A feed vehicle's front axle rocks 3° each way on a fore-and-aft pin. Two upright members, 224 mm apart, join the pin's 100 mm boss to two axle seats; design that member. From the pin's centre, the seats' top faces lie 152 mm down and span 325 to 475 mm out on each side. The chassis rails' undersides lie 35 mm down, from 340 to 460 mm out, and the member must meet them at 3° to end the rocking. The axle housing rises to 117 mm below the pin within 65 mm of the middle, and the deck lies 165 mm above. At worst one member carries 119 kN down from the boss to both seats. It lives in manure and wash water. Eighty are needed a year.

This is a short beam, loaded in the middle and held 400 mm out on each side, so it wants depth at the boss and little at the ends. I cut it from 25 mm S355 plate by laser; the outline costs nothing extra and no die is needed for 80 a year.

Half of 119 kN at 400 mm gives 23.8 kN m. At the boss the plate is 190 mm deep less a 100.4 mm hole, which gives about 200 MPa even if the welded boss carries nothing. Outwards the top edge falls to 58 mm below the pin.

That low shoulder is also the stop. Its corner lies 440 mm out and 23 mm under the rail, and asin(23/440) is 3°. The underside arches up to 90 mm below the pin, 27 mm clear of the axle housing. The flat feet run from 232 to 465 mm out, giving long welds on the seats. Large radii, 40 to 90 mm, ease the bends in the outline.

The part in CadQuery (millimetres):

```python
"""Cradle cheek."""

import cadquery as cq

TYRE_D = 736
AXLE_Z = TYRE_D / 2
PAD_Z = 85
PAD_T = 25
ROCK_Z = 630
ROCK_GAP = 23
ROCK_STOP_X = 440
CHEEK_T = 25
BOSS_D = 100
DECK_Z = 800
DECK_T = 5
RAIL = (120, 200, 8)
RAIL_TOP = DECK_Z - DECK_T
RAIL_LOW = RAIL_TOP - RAIL[1]


def outline(points, thickness):
    """A polygon plate; a third number rounds that corner."""
    plate = cq.Workplane("XY").polyline([p[:2] for p in points]).close().extrude(thickness)
    for x, y, radius in (p for p in points if len(p) == 3):
        corner = cq.selectors.NearestToPointSelector((x, y, thickness / 2))
        plate = plate.edges(corner).fillet(radius)
    return plate


def make_cradle_cheek():
    foot, stop = AXLE_Z + PAD_Z + PAD_T - ROCK_Z, RAIL_LOW - ROCK_GAP - ROCK_Z
    half = [(70, -90, 80), (220, foot, 60), (ROCK_STOP_X + 25, foot), (ROCK_STOP_X, stop), (310, stop, 40), (70, 100, 90)]
    points = half + [(-p[0], *p[1:]) for p in half[::-1]]
    return (
        outline(points, CHEEK_T)
        .faces(">Z")
        .workplane(origin=(0, 0, 0))
        .hole(BOSS_D + 0.4)
    )


result = make_cradle_cheek()
```
